Job: a straight edge on a welded machine frame, against which a guide rail or a gear rack is pushed before it is screwed down. Four per machine, 480 a year.

The rail is 2,940 mm long and 20 wide, on a vertical ground seat, and the edge supports it from below. Beside the rail the frame has a land 0.5 mm higher than the seat, reaching 10 mm out from the rail's side. Guide blocks pass 4.6 mm above the seat and overhang the land. The rack, 2,827 long, has the same 0.5 mm land behind its back. The rail presses on the edge with up to 850 N, the rack with 275 N. The edge must be true to the rail seat over its whole length.

Height is the tight size. The land already takes 0.5 of the 4.6 mm under the guide blocks, so a strip 3 thick ends at 3.5 and leaves 1.1 clear. It still touches the rail's side over its full 3 mm.

The strip is 7.5 wide on a 10 mm land, which leaves 2.5 for the weld along its back. It is bright S235 flat bar 8 x 3, sawn to 2,940, so it supports the full rail and more than covers the rack. The 7.5 is its finished width: the other 0.5 is ground off the working edge.

A strip this slender can't be made straight on its own and stay so through welding. It is stitched on first, and its working edge is ground afterwards, in the same clamping as the seats. That is also why it has no holes or screws: nothing needs adjusting later. A plain rectangle serves rail and rack alike.

CAD program (build123d, mm):

```python
"""Datum strip. Its ground edge, on z = 0, lines up an HGR20 rail or a rack's back."""

from build123d import *

DATUM_STRIP = (3, 7.5)
X_RAIL_L = 2940


def about(size, centre=0):
    return centre - size / 2, centre + size / 2


def block(x, y, z, mode=Mode.ADD):
    with Locations((sum(x) / 2, sum(y) / 2, sum(z) / 2)):
        Box(x[1] - x[0], y[1] - y[0], z[1] - z[0], mode=mode)


with BuildPart() as part:
    block(about(X_RAIL_L), (0, DATUM_STRIP[0]), (-DATUM_STRIP[1], 0))

result = part.part
```
